In a click pen, this piece holds the tail of the refill (3 mm across, open, and in need of air) and turns 45° at every press, so that the point stays out or goes in. Zero is the notch plane of a fixed ABS cam, backward positive: the cam's bore is 6.5 mm, widening to 6.7 mm, with four slots 1.6 mm wide and 8.1 mm across and ramps rising 1.5 mm per 45°; latched, the refill's tail sits at -16.8 mm, and the piece moves 4.5 mm back and 2 mm forward from there, with a fixed funnel ending at -23.6 mm. A plunger with a 4.4 mm bore, 9.8 mm deep, drives it through eight V teeth 0.8 mm high; the latch carries 6.7 N, clicks are very frequent, and 2,000,000 are made yearly.

It slides and turns on ABS at every click, so it is moulded in acetal. Four lugs, 1.3 mm wide and 7.8 mm across, run in the slots with 0.15 mm a side. Their rear faces slope like the cam's ramps, so they bear flat: about 2.8 mm² in all, or 2.4 MPa at 6.7 N.

Eight V teeth match the plunger's, one for each 45° step. A 4.1 mm pivot, 9.5 mm long, keeps the piece straight in the plunger's bore while the lugs are clear of the cam.

The 5.4 mm shank reaches forward to -20.3 mm, which still clears the funnel by 1.3 mm at full press. Its socket is 3.2 mm across behind a mouth that opens to 4.8 mm, so a new refill finds its way in. A hole about 2 mm across runs on through the pivot and lets air reach the ink. All teeth and lugs open along the axis, so the mould needs no slides.

The part in FreeCAD (millimetres):

```python
"""Rotor. Carries the refill's tail; its lugs sit in the notches and in the slots by turns"""

from math import radians, tan
import FreeCAD as App
import Part
from FreeCAD import Vector

DRAFT_ANGLE = 0.6
LEAD_IN = 0.3
PLAY = 0.15
CLOSE_PLAY = 0.1
DRAFT = tan(radians(DRAFT_ANGLE))
POINT_OUT = 3.5
REFILL_L = 106.8
REFILL_R = 1.5
NOSE_L = 18.5
SLEEVE_R = 5.1
GRIP_L = 33
RING_L = 1
BARREL_L = 76.5
COLLAR_L = 13
BUTTON_OUT = 10
BUTTON_L = 16
TEETH, LUGS, TOOTH_H, OUT_OF_MESH = 8, 4, 0.8, 12
TRAVEL, OVERTRAVEL, RAMP_H = 4.5, 2, 1.5
RAIL_R, SLOT_R, SLOT_W, LIP_L = 3.25, 4.05, 1.6, 1.1
PLUNGER_BORE_R = 2.2
PLUNGER_HEAD = 3.4
ROTOR_HEAD, PIVOT_L, SHANK_R, SOCKET_L, VENT_R = 2.6, 9.5, 2.7, 3.5, 1
STEP, STROKE = 360 / TEETH, TRAVEL + OVERTRAVEL
HUB_R, LUG_R = RAIL_R - PLAY, SLOT_R - PLAY
GRIP_X = POINT_OUT + NOSE_L
BARREL_X = GRIP_X + GRIP_L + RING_L
COLLAR_X = BARREL_X + BARREL_L
BUTTON_X = COLLAR_X + COLLAR_L + BUTTON_OUT - BUTTON_L
LIP_X = BUTTON_X - STROKE - LIP_L  # the lip stops the plunger's guides in front and the button's rim behind
PLUNGER_X = LIP_X - PLUNGER_HEAD  # tips of the plunger's teeth
ROTOR_X = PLUNGER_X - TRAVEL - TOOTH_H * OUT_OF_MESH / (STEP / 2)  # roots of the rotor's teeth, level with the notches

ORIGIN, AXIS = Vector(0, 0, 0), Vector(0, 0, 1)


def ramp(start, end, z_start, z_end, z_base):
    """A sector between two angles, flat at z_base, whose other face winds from z_start to z_end."""
    inner, outer = PLUNGER_BORE_R - 0.5, SLEEVE_R + 0.5
    sections = []
    for share in (0, 0.25, 0.5, 0.75, 1):
        z = z_start + (z_end - z_start) * share
        points = [(inner, 0, z_base), (outer, 0, z_base), (outer, 0, z), (inner, 0, z), (inner, 0, z_base)]
        section = Part.makePolygon([Vector(*p) for p in points])
        sections.append(section.rotated(ORIGIN, AXIS, start + (end - start) * share))
    return Part.makeLoft(sections, True)


def vee(z_base):
    """The two flanks of one V tooth, which peaks at angle 0."""
    return [ramp(-STEP / 2, 0, 0, TOOTH_H, z_base), ramp(0, STEP / 2, TOOTH_H, 0, z_base)]


def around(shapes, count):
    """Copies of the shapes, evenly spaced about the Z axis."""
    return [
        shape.rotated(ORIGIN, AXIS, 360 / count * i)
        for i in range(count) for shape in shapes
    ]


def make_lugs():
    """The four keys that run in the cam's slots."""
    lug = Part.makeBox(LUG_R, SLOT_W - 2 * PLAY, ROTOR_HEAD, Vector(LUG_R / 2, PLAY - SLOT_W, -ROTOR_HEAD))
    lug = lug.common(Part.makeCylinder(LUG_R, ROTOR_HEAD, Vector(0, 0, -ROTOR_HEAD)))
    return around([lug.cut(ramp(-STEP, 0, -RAMP_H, 0, 1))], LUGS)


def turned(points):
    """A solid of revolution about the Z axis, from (radius, z) points."""
    outline = Part.makePolygon([Vector(r, 0, z) for r, z in points + points[:1]])
    return Part.Face(outline).revolve(ORIGIN, AXIS, 360)


floor = REFILL_L - ROTOR_X
front, socket_r, pivot_r = floor - SOCKET_L, REFILL_R + CLOSE_PLAY, PLUNGER_BORE_R - PLAY

lugs = make_lugs()

# shank and pivot
shank = turned([
    (0, front), (SHANK_R, front), (SHANK_R - DRAFT * (front + ROTOR_HEAD), -ROTOR_HEAD),
    (pivot_r, -ROTOR_HEAD), (pivot_r, TOOTH_H), (pivot_r - DRAFT * PIVOT_L, PIVOT_L), (0, PIVOT_L),
])

# socket for the X20 refill, and its vent
socket = turned([
    (0, front), (SHANK_R - LEAD_IN, front), (socket_r, front + SOCKET_L / 2), (socket_r, floor),
    (VENT_R - DRAFT * (floor + ROTOR_HEAD), floor), (VENT_R, -ROTOR_HEAD),
    (VENT_R + DRAFT * (ROTOR_HEAD + PIVOT_L), PIVOT_L), (0, PIVOT_L),
])

hub_l = ROTOR_HEAD + TOOTH_H
rotor = Part.makeCone(HUB_R, HUB_R - DRAFT * hub_l, hub_l, Vector(0, 0, -ROTOR_HEAD))
rotor = rotor.cut(around(vee(TOOTH_H + 1), TEETH))
rotor = rotor.fuse(lugs)
rotor = rotor.fuse(shank)
rotor = rotor.cut(socket)

result = rotor.removeSplitter()
Part.show(result)
```
